Cooling air enters an aircraft through a belly inlet that opens toward the tail, and must be led forward to a video processor. Distances run aft from the front face of the processor's frame, heights from the lower edge of the opening in that frame, which is 36.2 mm wide and 13.2 mm high. The inlet's mouth is at 270 aft, 29 mm wide, between heights 48 and 57. Its sloping roof rises from −7 at 55 aft to 59 at 270, and the body's floor behind it lies at about 46. Two frames cross the way at 140 and 235, with notches 40 mm wide that reach up to 34 and 63; the next obstacle is at 302. The processor's rear end is 88 ahead of the frame and its underside at 11; the body's floor beneath it drains through a 4 mm hole. A fan draws up to 14 m³/h, and rain may come in with the air. Make 300 a year.

The air leaves the inlet toward the tail and has to go forward, so the duct begins with a turn of 180 degrees. It then lies on the inlet's own sloping roof, which is the only free path through both notches, and runs level to the frame.

Outside it is 36 × 13 mm, with 1 mm walls. The passage is 34 × 11 = 374 mm², and 14 m³/h flows through it at about 10 m/s. The upper outer corner of the turn has a radius of 11 mm outside and 10 mm inside, which leads the air forward; below it, opposite the inlet's mouth, the end wall is flat. At the turn the underside is left open and the body's skin closes it, which saves height where there is least.

The turn doesn't keep rain back. The air rises in it through 34 × 12 mm at up to 9.5 m/s, faster than even large raindrops fall, and beyond it the duct slopes down to the processor. What runs out drains through the body's floor, but drops can fly on against the processor, so I ask the processor's designer for a case and plugs that are splash-proof (IPX4). Until it has them, the aircraft must stay out of the rain.

A closed, bent tube like this can't be injection-moulded in one piece without a lost core. It could be blow-moulded, but a mould hardly pays at 300 a year. I print it in PA12, and the loose powder is blown out through the two mouths. The front end is bonded into the frame's opening. At the other end the turn's side walls stop about 1 mm behind the inlet's rounded rear corners. A print 283 mm long can be 0.8 mm (0.3%) out, and closer walls could bar the inlet's way in, so I keep this gap. A 3 mm bead of silicone sealant on the walls' edges, laid before the inlet goes in, closes the two slots.

CAD program (build123d, mm):

```python
"""Air duct. Turns the inlet's air round, and leads it forward through the processor's frame onto the video processor.

x runs across the body from its middle, y aft and z up. The frame's front face is at y = 360 (CHUTE_FRAME_Y), and the lower edge of its opening at z = 134.9."""

import math
from functools import cache
from build123d import *

X = Vector(1, 0, 0)
SKIN = 1.2
BOND = 0.1
THRUST_Z, NOSE_Y, TAIL_Y, TAIL_D = 235, -595, 817, 75
BODY_ROWS = [  # y, top, bottom, half width, height of the chine, how faceted, how much keel
    (NOSE_Y, 237, 233, 2, THRUST_Z, 0, 0), (-582, 249, 216, 17, 237, 0, 0), (-552, 266, 186, 41, 243, 0.15, 0),
    (-510, 283, 155, 65, 250, 0.45, 0), (-458, 298, 129, 85, 256, 0.75, 0.1), (-390, 309, 109, 98, 260, 0.95, 0.5),
    (-310, 316, 97, 106, 262, 1, 0.9), (-240, 318, 94, 108.5, 262, 1, 1), (160, 318, 94, 108.5, 262, 1, 1),
    (260, 317, 99, 104, 262, 1, 0.7), (360, 314, 114, 93, 262, 1, 0.2), (470, 308, 141, 77, 260, 0.95, 0),
    (590, 294, 172, 55, 253, 0.7, 0), (715, 283, 190, 44, 243, 0.3, 0),
    (TAIL_Y, THRUST_Z + TAIL_D / 2, THRUST_Z - TAIL_D / 2, TAIL_D / 2, THRUST_Z, 0, 0)]
BODY_STATIONS = [NOSE_Y, -589, -581, -569, -552, -531, -506, -476, *range(-440, 761, 40), 790, TAIL_Y]
KEELED = [(0, 1), (0.55, 0.96), (1, 0), (0.73, -0.875), (0.45, -0.895), (0.22, -0.993), (0, -1)]
PLAIN = [(0, 1), (0.55, 0.96), (1, 0), (0.75, -0.93), (0.45, -0.975), (0.22, -0.993), (0, -1)]
ROUND_ARCS = [2, 60, 106, 140, 162, 178]  # where the corners' arcs meet on a round section, degrees from the crown
CREASES = [(0.15, 0.13), (0.16, 0.09), (0.17, 0.6), (0.33, 0.35), (0.42, 0.5)]  # share of each flank that a crease's blend takes
CHUTE_FRAME_Y = 360
INLET_Y = (415, 630)
INLET_DEPTH = 13
DUCT_HALF, DUCT_H, DUCT_WALL, DUCT_Z = 18, 13, 1, 135


def mix(a, b, t):
    return a + (b - a) * t


def smooth(rows, at):
    """The row at a place, on curves that pass through the given rows and never overshoot them."""
    def rate(i):
        return [(v - u) / (rows[i + 1][0] - rows[i][0]) for u, v in zip(rows[i], rows[i + 1])]

    def slope(i):
        return [2 * p * q / (p + q) if p * q > 0 else 0 for p, q in zip(rate(max(i - 1, 0)), rate(min(i, len(rows) - 2)))]

    k = max(0, min(len(rows) - 2, sum(r[0] <= at for r in rows) - 1))
    h = rows[k + 1][0] - rows[k][0]
    t = (at - rows[k][0]) / h
    return [(1 + 2 * t) * (1 - t) ** 2 * a + t * (1 - t) ** 2 * h * p + t * t * (3 - 2 * t) * b + t * t * (t - 1) * h * q
            for a, b, p, q in zip(rows[k], rows[k + 1], slope(k), slope(k + 1))][1:]


def turn(point, degrees):
    c, s = math.cos(math.radians(degrees)), math.sin(math.radians(degrees))
    return point[0] * c - point[1] * s, point[0] * s + point[1] * c


def closed(edges, *points):
    """A wire of these edges, shut by straight lines through the points."""
    stops = [edges[-1] @ 1, *points, edges[0] @ 0]
    return Wire(edges + [Edge.make_line(a, b) for a, b in zip(stops, stops[1:])])


def body_corners(y, inset=0):
    """Corners of the left half section, each with the shares of its two flanks that its blend takes."""
    top, bottom, half, chine, facet, keel = smooth(BODY_ROWS, y)
    if inset:
        steep = [inset * math.hypot(1, b - a) for a, b in zip(smooth(BODY_ROWS, y - 0.5), smooth(BODY_ROWS, y + 0.5))]
        top, bottom, half = top - steep[0], bottom + steep[1], half - steep[2]
    spans = [math.radians(b - a) / 2 for a, b in zip(ROUND_ARCS, ROUND_ARCS[1:])]
    circle = [(0, 1), *(turn((0, 1 / math.cos(s)), -a - math.degrees(s)) for a, s in zip(ROUND_ARCS, spans)), (0, -1)]
    reach = [math.radians(ROUND_ARCS[0]), *map(math.tan, spans), math.radians(ROUND_ARCS[0])]
    points = []
    for r, p, k in zip(circle, PLAIN, KEELED):
        u, v = (mix(r[i], mix(p[i], k[i], keel), facet) for i in (0, 1))
        points.append(Vector(u * half, y, chine + v * (top - chine if v > 0 else chine - bottom)))
    blends = [[mix(0.94 * reach[i] / (reach[i] + reach[i + step]), share, facet) for step, share in zip((-1, 1), crease)] for i, crease in enumerate(CREASES, 1)]
    return points, blends


def body_edges(y, inset=0):
    points, blends = body_corners(y, inset)
    edges, at = [], points[0]
    for i, (back, on) in enumerate(blends, 1):
        a, b = mix(points[i], points[i - 1], back), mix(points[i], points[i + 1], on)
        edges += [Edge.make_line(at, a), Edge.make_bezier(a, mix(a, points[i], 0.63), mix(b, points[i], 0.63), b)]
        at = b
    return edges + [Edge.make_line(at, points[-1])]


@cache
def hold():
    """The room in the left half, which reaches 1 past the middle."""
    sections = [body_edges(y, SKIN) for y in (NOSE_Y + 4, NOSE_Y + 9, *BODY_STATIONS[2:])]
    return Solid.make_loft([closed(e, e[-1] @ 1 - X, e[0] @ 0 - X) for e in sections])


def ramp_z(y):
    """Where the inlet's ramp would be at y, if it began at the outer skin."""
    (y0, y1), z0, z1 = INLET_Y, *(smooth(BODY_ROWS, v)[1] for v in INLET_Y)
    return mix(z0, z1 + INLET_DEPTH, (y - y0) / (y1 - y0))


def duct_z(y):
    """The underside of the air duct, which lies on the inlet's ramp."""
    return max(ramp_z(y) + 1.8 + BOND, DUCT_Z)


mouth = INLET_Y[1] + BOND  # the turn's side walls end here; sealant fills the gap to the inlet's rounded corners
knee = mix(*INLET_Y, (DUCT_Z - 1.8 - BOND - ramp_z(INLET_Y[0])) / (ramp_z(INLET_Y[1]) - ramp_z(INLET_Y[0])))

def passage(wall):
    back, low, high = mouth + DUCT_H - wall, wall, DUCT_H - wall
    with BuildSketch(Plane.YZ) as side:
        Polygon((CHUTE_FRAME_Y, DUCT_Z + low), (knee, DUCT_Z + low), (mouth, duct_z(mouth) + low), (mouth, 170), (back, 170), (back, duct_z(back) + high),
                (knee, DUCT_Z + high), (CHUTE_FRAME_Y, DUCT_Z + high), align=None)
        fillet(side.vertices().sort_by(Axis.Y)[-1], DUCT_H - 2 - wall)
    return side.sketch

with BuildPart() as part:
    extrude(passage(0), DUCT_HALF, dir=X)
    extrude(passage(DUCT_WALL), DUCT_HALF - DUCT_WALL, dir=X, mode=Mode.SUBTRACT)
    add(Pos(0, 0, BOND) * hold(), mode=Mode.INTERSECT)
    mirror(about=Plane.YZ)

result = part.part
```
